This piece joins an oud's pegbox to its neck, whose back the strings try to open with 4.5 N m; a 50 N push on the pegbox's tip, 210 mm away, can add to that. From a datum at the middle of the neck's upper end edge, the mahogany neck is 17 mm deep and 41 mm wide, growing to 19 and 46 mm some 50 mm back, and its end is undercut at 45°; the pegbox slopes down at 55°, with cheeks 23.5 mm deep whose inner faces stand 26 mm apart and close in by 1.25° each, a back plate under them, and a 5 mm dowel across both, 6.5 mm towards the body and 17.6 mm below the datum. Strings fall past at up to 75° from just above the datum, and 300 a year are needed.

Gluing onto the neck's slanted end alone would put an end-grain joint in tension. The block therefore reaches back into the neck with a tongue 50 mm long, through almost the whole depth, so it also bridges the side that opens. Its flanks give two long-grain glue faces of about 650 mm² each.

The tongue is 12 mm wide and 16.9 mm deep at its shallowest. Strings and push give 4.5 + 10.5 = 15.0 N m, so the stress is 15,000 / 571 = 26 MPa. Maple with its grain along the tongue stands about 100. The inner corner below has a 3.5 mm radius, and the tongue's end is rounded to 4 mm to suit a routed slot.

Between the cheeks the block fills the box's root and has the dowel's hole. Its front face falls at 76°, just steeper than the steepest string. It is routed, with flat faces for the cheeks.

CAD program (CadQuery, mm):

```python
"""Root block. The grain runs along the tongue, X, which is as deep as the neck and so bridges the side that the strings pull open."""

from math import asin, cos, radians, sin, sqrt, tan
import cadquery as cq

CORNER_R = 3.5
TONGUE_L, TONGUE_W, TONGUE_END_H, TONGUE_R, SCARF = 50, 12, 18.5, 4, 45  # the tongue goes through to the neck's back
BOX_R = 150  # the line of the pegs; a low hump at the root
BOX_ANGLE, BOX_LEAD = 55, 5  # its root slopes so much to the neck, and to its own X
BOX_W, BOX_TOE = 40, 1.25
CHEEK_T = 7
CHEEK_FRONT = 11
CHEEK_BACK = -12.5
ROOT_L = 22
ROOT_FALL = 76
BACK_FROM = 7
DOWEL_D = 5
DOWEL_SINK = 4


def polar(distance, angle):
    return distance * cos(radians(angle)), distance * sin(radians(angle))


def box_place(run, height=0):
    """The place at a distance along the line of the pegs and to the left of it, in the tongue's frame."""
    x, y = polar(BOX_R + CHEEK_FRONT, 90 - BOX_ANGLE)
    angle = radians(90 - BOX_ANGLE) - run / BOX_R
    return (BOX_R + height) * cos(angle) - x, (BOX_R + height) * sin(angle) - y


# The block's corners, where the scarf meets the pegbox's back and where the sloping front meets the root's end
front_r, back_r = BOX_R + CHEEK_FRONT, BOX_R + CHEEK_BACK
lean = radians(BOX_ANGLE - SCARF)
heel = polar(front_r * cos(lean) - sqrt(back_r**2 - (front_r * sin(lean)) ** 2), 180 + SCARF)
root_turn = ROOT_L / BOX_R
fall = radians(90 + BOX_ANGLE - ROOT_FALL)
toe = polar(front_r * sin(root_turn) / sin(fall + root_turn), -ROOT_FALL)
throat = box_place(BACK_FROM, CHEEK_BACK)

block = (
    cq.Workplane("XY")
    .moveTo(0, 0)
    .lineTo(*heel)
    .threePointArc(throat, box_place(ROOT_L, CHEEK_BACK))
    .lineTo(*toe)
    .close()
    .extrude(BOX_W, both=True)
)

# The space between the cheeks, which toe in along the pegbox's X
box_plane = cq.Plane(
    origin=(*box_place(0), 0),
    xDir=(*polar(1, -BOX_ANGLE - BOX_LEAD), 0),
    normal=(*polar(1, -BOX_ANGLE - BOX_LEAD - 90), 0),
)
reach = 2 * ROOT_L
half_w = BOX_W / 2 - CHEEK_T / cos(radians(BOX_TOE))
toe_in = reach * tan(radians(BOX_TOE))
between_cheeks = (
    cq.Workplane(box_plane)
    .polyline([
        (-reach, -half_w - toe_in),
        (reach, -half_w + toe_in),
        (reach, half_w - toe_in),
        (-reach, half_w + toe_in),
    ])
    .close()
    .extrude(BOX_W, both=True)
)
block = block.intersect(between_cheeks)

tongue = (
    cq.Workplane("XY", origin=(0, 0, -TONGUE_W / 2))
    .polyline([(0, 0), (-TONGUE_L, 0), (-TONGUE_L, -TONGUE_END_H), heel, throat])
    .close()
    .extrude(TONGUE_W)
    .edges(cq.selectors.NearestToPointSelector((*heel, 0)))
    .fillet(CORNER_R)
    .edges("|Y")
    .fillet(TONGUE_R)
)

dowel_hole = (
    cq.Workplane("XY")
    .center(*box_place(ROOT_L / 2, -DOWEL_SINK))
    .circle(DOWEL_D / 2)
    .extrude(BOX_W, both=True)
)

result = block.union(tongue).cut(dowel_hole)
```
